Eight screw wells in the side covers of a pool cleaner need closing, to keep grit out of the screw heads and give a smooth face. That makes 240,000 closures a year.

Measured from the cover's outer face, each well is round, 10.3 mm across at the face and about 10.2 mm at 5 mm depth. The top of the screw's head, 8 mm across, lies 5.1 mm down in the shallowest well. The cover is rigid plastic, and the well has no groove or thread. The closure must stay in through handling, brushing against walls and chlorinated water in the sun, yet a dealer must be able to prise it out and use it again. It may not stand proud of the face.

With a smooth well, the cap has to hold by its own squeeze, so it is a soft TPE plug. The body is 10.3 mm across and fills the mouth. A ring 2.4 mm below the top is 10.8 mm across, about half a millimetre more than the well there, and does the gripping. Both flanks of the ring slope, so the cap goes in with a thumb and comes out again.

The plug is 4 mm deep. Set 0.4 mm below the face, it still ends 0.7 mm above the highest screw head. Underneath it is hollow, with a 1.4 mm top and a skirt about 1 mm thick at its end, so the ring can give inwards.

The mould parts on the ring's crest. Each half then draws freely, and both the parting line and the gate are hidden in the well.

The part in build123d (millimetres):

```python
"""Screw cap. A soft plug, held by a ring that is half a millimetre wider than its hole."""

from build123d import *

CAP_D = 10.3
CAP_H = 4
CAP_RING = (0.25, -2.4)  # how far it stands out, and where


def outline(points):
    """A polygon; a third number rounds that corner."""
    with BuildSketch() as sketch:
        Polygon(*[p[:2] for p in points], align=None)
        for p in points:
            if len(p) > 2:
                fillet(sketch.vertices().sort_by_distance((*p[:2], 0))[0], p[2])
    return sketch.sketch


def lathe(points, mode=Mode.ADD):
    """Revolves a profile of (radius, height) about Z."""
    return revolve(outline(points).moved(Plane.XZ.location), Axis.Z, mode=mode)


r, (out, at) = CAP_D / 2, CAP_RING
with BuildPart() as cap:
    lathe([(0, 0), (r - 0.5, 0), (r - 0.03, -0.5), (r, at + 0.8), (r + out, at), (r - 0.05, at - 0.8), (r - 0.5, -CAP_H), (r - 1.5, -CAP_H), (r - 1.6, -1.4), (0, -1.4)])

result = cap.part
```
